- What it does: covers the back of a walking robot's left thigh and lets the calf fold in behind it.
- Datum: hip pitch axis in the thigh's middle plane; x outward, y to the back, z up. Knee axis at z −293; the knee bends to 140°.
- Calf: 100 mm wide. It comes in from below, up to the drum.
- Drum: 120 mm, at z −123, through the outer side. Also there: a 75 mm spacer on the hip axis. Inner side: a 20 mm pin on that axis.
- Hip yoke cheeks: 116 mm apart.
- Frame pads with M3 threads, facing sideways: x ±53.3 at y 42, z −39; x ±53.9 at y 18, z −212 and −255.
- Cables: a trunk about 11 mm thick enters from behind at x −35, z −80. Others leave the frame outward near y 46, z −62, for the drum's rear.
- A front half meets it at y 0. Any mould must do without slides; 700 a year.

The calf decides this shape. Below z −123 the back is cut out 106 mm wide at the parting, so only two cheeks remain there, and the 100 mm calf folds between them. Each cheek is held by two screws, at z −212 and −255, because nothing joins the pair lower down.

PC-ABS, moulded 2.5 mm thick, suits a part that gets knocked. The mould opens to the back. Cut-outs for drum, spacer and pin (122, 78 and 26 mm) start at the parting edge, and so does the notch in the outer flank that lets the drum's cables out. An 18 mm slot for the trunk runs from z −67 down into the big opening, so a cable with its plugs already fitted can be laid in.

Screw heads sit in 7 mm flutes along the mould's way. Their holes point sideways and are drilled in a jig. At 114 mm overall, 1 mm is left to each yoke cheek.

The part in CadQuery (millimetres):

```python
"""Left thigh back shell."""

import math
import cadquery as cq

CLEARANCE = 3.4
WALL = 2.5
DRAFT = 1.5
WELL_FLOOR = 2
BOSS_DRAFT = 0.55
LEG_OD = 120
PIN_BEARING = (20, 32, 7)
SPACER_D = 75
DRUM_DROP = 123
CABLE_WAY = (46, -61.5)
THIGH_HALF = 57
THIGH_SEAM = 0.8
THIGH_BACK = [(-327, 57, 9, 48, 4, 3), (-318, 57, 24, 47, 16, 4), (-293, 57, 35, 46, 28, 5), (-240, 57, 42, 44, 33, 6), (-185, 57, 58, 46, 51, 5), (-130, 57, 71, 47, 65, 4), (-60, 57, 74, 45, 65, 6),
              (0, 57, 70, 45, 59, 6), (25, 57, 63, 48, 56, 4), (45, 57, 48, 49, 43, 3), (58, 57, 30, 50, 25, 3), (64.5, 57, 12, 50, 7, 3)]
THIGH_FIXINGS = [(42, -39), (18, -212), (18, -255)]
FLUTE = (7, 40)  # width and length
THIGH_WAY = (-35, -80, 18)  # x, z and width of the slot by which the trunk enters the back shell


def back_plane(x, y, z):
    """A plane that looks to the back, with its y axis up."""
    return cq.Plane(origin=(x, y, z), xDir=(-1, 0, 0), normal=(0, 1, 0))


def row_at(rows, station):
    """The row at a station, on curves through the given rows that never overshoot them."""
    station = min(max(station, rows[0][0]), rows[-1][0])
    rates = [[(v - u) / (b[0] - a[0]) for u, v in zip(a, b)] for a, b in zip(rows, rows[1:])]
    slopes = [rates[0], *([2 * p * q / (p + q) if p * q > 0 else 0 for p, q in zip(a, b)] for a, b in zip(rates, rates[1:])), rates[-1]]
    k = max(i for i in range(len(rows) - 1) if rows[i][0] <= station)
    h = rows[k + 1][0] - rows[k][0]
    t = (station - rows[k][0]) / h
    return [(1 + 2 * t) * (1 - t) ** 2 * a + t * (1 - t) ** 2 * h * p + t * t * (3 - 2 * t) * b + t * t * (t - 1) * h * q for a, b, p, q in zip(rows[k], rows[k + 1], slopes[k], slopes[k + 1])]


def half_section(rows, station, wall):
    """Flank, facet and crown of one section, a wall inside the skin: lines and blends as points (across, depth)."""
    lean = math.tan(math.radians(DRAFT))
    _, width, depth, crown, flank, blend = row_at(rows, station)
    facet = cq.Vector(depth - flank, width - lean * flank - crown).normalized()
    if wall:
        near = [(row_at(rows, station + wall * math.sin(k * math.pi / 24)), wall * math.cos(k * math.pi / 24)) for k in range(-12, 13)]
        width, depth = (min(r[i] - inset for r, inset in near) for i in (1, 2))
        reach = min(facet.dot(cq.Vector(r[1] - lean * r[4] + r[3], r[4] + r[2])) / 2 - inset for r, inset in near)
        crown = max((reach - facet.y * depth) / facet.x, 0.1 * width)
        flank = max((reach - facet.x * width) / (facet.y - facet.x * lean), 0.1 * depth)
        blend -= 0.4 * wall
    foot, low, high, top = cq.Vector(width, 0), cq.Vector(width - lean * flank, flank), cq.Vector(crown, depth), cq.Vector(0, depth)

    def leg(a, b, share):
        return a + (b - a).normalized() * ((share * (b - a).Length) ** -4 + blend**-4) ** -0.25

    a, b, c, d = leg(low, foot, 0.9), leg(low, high, 0.47), leg(high, low, 0.47), leg(high, top, 0.93)
    right = [[(p.x, p.y) for p in run] for run in ((foot, a), (a, low, b), (b, c), (c, high, d))]
    return [*right, [(d.x, d.y), (-d.x, d.y)], *[[(-u, v) for u, v in run[::-1]] for run in right[::-1]]]


def sections(rows, plane, wall=0, count=34):
    """Sections to loft: the skin, or with a wall the room inside it. Both ends lean in for draft."""
    first, last = rows[0][0], rows[-1][0]
    start, end = first + wall, last - wall
    fine = [start + (end - start) * k / 400 for k in range(401)]
    shape, run = [(s, *row_at(rows, s)[1:3]) for s in fine], [0]
    for a, b in zip(shape, shape[1:]):
        run.append(run[-1] + math.dist(a, b))
    wires = []
    for k in range(count):
        station = fine[min(range(401), key=lambda i: abs(run[i] - run[-1] * k / (count - 1)))]
        tilt = math.tan(math.radians(DRAFT)) * (first + last - 2 * station) / (last - first)
        runs = half_section(rows, station, wall)
        runs += [[runs[-1][-1], runs[0][0]]]
        runs = [[plane.toWorldCoords((u, station + tilt * v, v)) for u, v in r] for r in runs]
        wires.append(cq.Wire.assembleEdges([cq.Edge.makeLine(*r) if len(r) == 2 else cq.Edge.makeBezier(r) for r in runs]))
    return wires


def thigh_pad(y):
    """How far out the inside of a shell's drafted flank lies."""
    return round(THIGH_HALF - WALL - (abs(y) + 4) * math.tan(math.radians(DRAFT)), 2)


def make_outside():
    outside = cq.Workplane(obj=cq.Solid.makeLoft(sections(THIGH_BACK, back_plane(0, THIGH_SEAM / 2, 0))))
    lean = math.tan(math.radians(BOSS_DRAFT))
    reach = FLUTE[0] / 2
    length = reach + FLUTE[1]
    spread = 2 * length * lean
    for y, z in THIGH_FIXINGS:  # a flute in the flank seats each screw's head
        floor = thigh_pad(y) + WELL_FLOOR + reach * lean
        depth = THIGH_HALF + 2 - floor
        for side in (1, -1):
            flute = (
                cq.Workplane(back_plane(side * (floor + depth / 2), y - reach, z))
                .rect(depth, FLUTE[0])
                .workplane(offset=length)
                .rect(depth + spread, FLUTE[0] + spread)
                .loft()
            )
            outside = outside.cut(flute)
    return outside


def make_room():
    room = cq.Workplane(obj=cq.Solid.makeLoft(sections(THIGH_BACK, back_plane(0, THIGH_SEAM / 2, 0), WALL)))
    drum = (
        cq.Workplane("YZ", origin=(40, 0, 0))
        .circle((SPACER_D + 3) / 2)
        .moveTo(0, -DRUM_DROP)
        .circle((LEG_OD + 2) / 2)
        .extrude(30)
    )
    pin = cq.Workplane("YZ", origin=(-70, 0, 0)).circle((PIN_BEARING[0] + 6) / 2).extrude(30)

    # the calf folds into the back of the thigh, and the knee's cables pass beside the drum
    calf = (
        cq.Workplane(back_plane(0, 0, (-350 - 123) / 2))
        .placeSketch(cq.Sketch().rect(106, 350 - 123).vertices().fillet(8))
        .extrude(90, taper=DRAFT)
    )
    top, bottom = THIGH_WAY[1] + 4, -140
    trunk = (
        cq.Workplane(back_plane(THIGH_WAY[0], 55, (top + bottom) / 2))
        .slot2D(top - bottom + THIGH_WAY[2], THIGH_WAY[2], 90)
        .extrude(35, taper=DRAFT)
    )
    cable_way = (
        cq.Sketch()
        .polygon([(0, -85), (CABLE_WAY[0] + 8, -72), (CABLE_WAY[0] + 8, -53), (0, -51), (0, -85)])
        .vertices(">X")
        .fillet(6)
    )
    cables = cq.Workplane("YZ", origin=(40, 0, 0)).placeSketch(cable_way).extrude(30)
    return room.union(drum).union(pin).union(calf).union(trunk).union(cables)


def make_thigh_shell():
    """A moulded piece: its outside less the room that the core forms."""
    holes = cq.Workplane("YZ").pushPoints(THIGH_FIXINGS).circle(CLEARANCE / 2).extrude(THIGH_HALF, both=True)
    return make_outside().cut(make_room()).cut(holes)


result = make_thigh_shell()
```
